In a wafer lift's air cylinder, a short piston moves 12 mm and pushes the ram ahead of it through a fixed divider, with up to 15.4 kN at 1.0 MPa; this part carries that push and must not be joined to the ram. Measured from the ram's end face at home, a flat ring of 20 to 43 mm diameter, the divider holds a bronze bush of 35.05 mm bore from 1 to 13 mm and an O-ring of 34 mm bore in a groove from 14.5 to 19.2 mm; the aluminium piston, 27 mm thick, with an O-ring in its 22 mm bore and 0.5 mm chamfers, starts at 34 mm, and a 40 mm recess in the head cover ends at 85 mm. The part enters the divider from the piston's side, works at −5 to 60 °C, and 120 are needed a year.

One end only pushes, so it is a flat face; the other carries the piston. The rod is turned from C45, ground to 34.92 mm and chromed to run in the bush and O-ring.

The piston sits against a shoulder at 34 mm. Outside the piston's chamfer that shoulder has 436 mm², so 15,394 N gives 35 MPa, which aluminium bears easily. The 21.97 mm seat stops 1 mm short of the piston's far face, so a nut on the M20 × 1.5 stud clamps the piston and not the seat. The stud ends at 83 mm, 2 mm inside the recess.

The free end tapers to 32.9 mm over 2.5 mm, small enough to enter the 34 mm O-ring without cutting it. Full diameter runs to 31.5 mm, because the O-ring's groove reaches 31.2 mm along the rod after the 12 mm step. Two 5 mm holes in the end face take a pin spanner; flats there would lie inside the bush at home.

The model, in FreeCAD:

```python
"""Push rod."""

import FreeCAD as App
import Part
from FreeCAD import Vector
from math import cos, radians, sin

CHAMFER = 1
RATED_STROKE = 52.5
RATED_STEP = 11.5
OVERTRAVEL = 0.5
STROKE, FIRST_STEP = RATED_STROKE + OVERTRAVEL, RATED_STEP + OVERTRAVEL
LONG_BARREL = 93
SHORT_BARREL = 51
COVER_H, LOWER_H, UPPER_H = 25, 25, 36
SPIGOT_H = 6
PISTON_BORE = 22
MAIN_PISTON_H = LONG_BARREL - 2 * SPIGOT_H - STROKE
PISTON_H = SHORT_BARREL - 2 * SPIGOT_H - FIRST_STEP
ROD = 35
ROD_D = 34.92
ROD_LEAD = 2.5
PILOT_PLAY = 0.03
SEAT_D, STUD_M, STUD_L, RUN_OUT = PISTON_BORE - PILOT_PLAY, 20, 22, 3
CUSHION_H = 26.5
PIN_HOLE_D = 5
PIN_HOLE_H = 6
PUSH_HOLE_CIRCLE = 22
FLANGE_T = 19
PLATE_T = 18
WALL_H = 125
LID_T = 26
CHUCK_T = 21
CHUCK_GAP = 4
POST_H = 15
Z_CHUCK = POST_H
Z_LID = Z_CHUCK + CHUCK_T + CHUCK_GAP
Z_WALL = Z_LID + LID_T
Z_PLATE = Z_WALL + WALL_H
Z_FLANGE = Z_PLATE + PLATE_T
Z_COVER = Z_FLANGE + FLANGE_T
Z_LOWER = Z_COVER + COVER_H + LONG_BARREL
Z_UPPER = Z_LOWER + LOWER_H + LONG_BARREL
Z_HEAD = Z_UPPER + UPPER_H + SHORT_BARREL
Z_PISTONS = (Z_LOWER - SPIGOT_H - MAIN_PISTON_H,
             Z_UPPER - SPIGOT_H - (MAIN_PISTON_H + PISTON_H) / 2,  # the ram's upper piston, which never touches the ends of its barrel
             Z_HEAD - SPIGOT_H - PISTON_H)
Z_PUSH = Z_PISTONS[1] + PISTON_H + CUSHION_H


def circle_of(d, count, start=0):
    return [(d / 2 * cos(radians(start + 360 * i / count)), d / 2 * sin(radians(start + 360 * i / count))) for i in range(count)]


PUSH_HOLE_AT = circle_of(PUSH_HOLE_CIRCLE, 2)


def shaft(d, z0, z1, low, high):
    """One diameter with a chamfer at each end; 0 leaves that end square."""
    return list(dict.fromkeys([(d - 2 * low, z0), (d, z0 + low), (d, z1 - high), (d - 2 * high, z1)]))


def rod_outline(z0, shoulder, seat):
    """Running length with lead-ins for the seals, piston seat and threaded stud."""
    top = shoulder + seat
    return ([(ROD_D - 2, z0), (ROD_D, z0 + ROD_LEAD), (ROD_D, shoulder - ROD_LEAD), (ROD_D - 2, shoulder)]
            + shaft(SEAT_D, shoulder, top - CHAMFER, 0, 0.7) + shaft(STUD_M, top - CHAMFER, top + STUD_L, 0, 1.2))


def run_out(d, z):
    return d - 2.3, z, RUN_OUT  # DIN 76 relief for a 1.5 pitch


PUSH_L = Z_PISTONS[2] - Z_PUSH
PUSH_ROD, PUSH_RUN_OUT = rod_outline(0, PUSH_L, PISTON_H), run_out(STUD_M, PUSH_L + PISTON_H - CHAMFER)


def revolved(points):
    section = [Vector(d / 2, 0, z) for d, z in points]
    face = Part.Face(Part.makePolygon(section + section[:1]))
    return face.revolve(Vector(0, 0, 0), Vector(0, 0, 1), 360)


def turned(outline):
    return revolved([(0, outline[0][1]), *outline, (0, outline[-1][1])])


def groove(from_d, d, z, w):
    return revolved([(from_d, z), (d, z), (d, z + w), (from_d, z + w)])


rod = turned(PUSH_ROD)
rod = rod.cut(groove(ROD, *PUSH_RUN_OUT))
for x, y in PUSH_HOLE_AT:  # for a pin spanner
    rod = rod.cut(Part.makeCylinder(PIN_HOLE_D / 2, PIN_HOLE_H, Vector(x, y, 0)))

result = rod.removeSplitter()
Part.show(result)
```
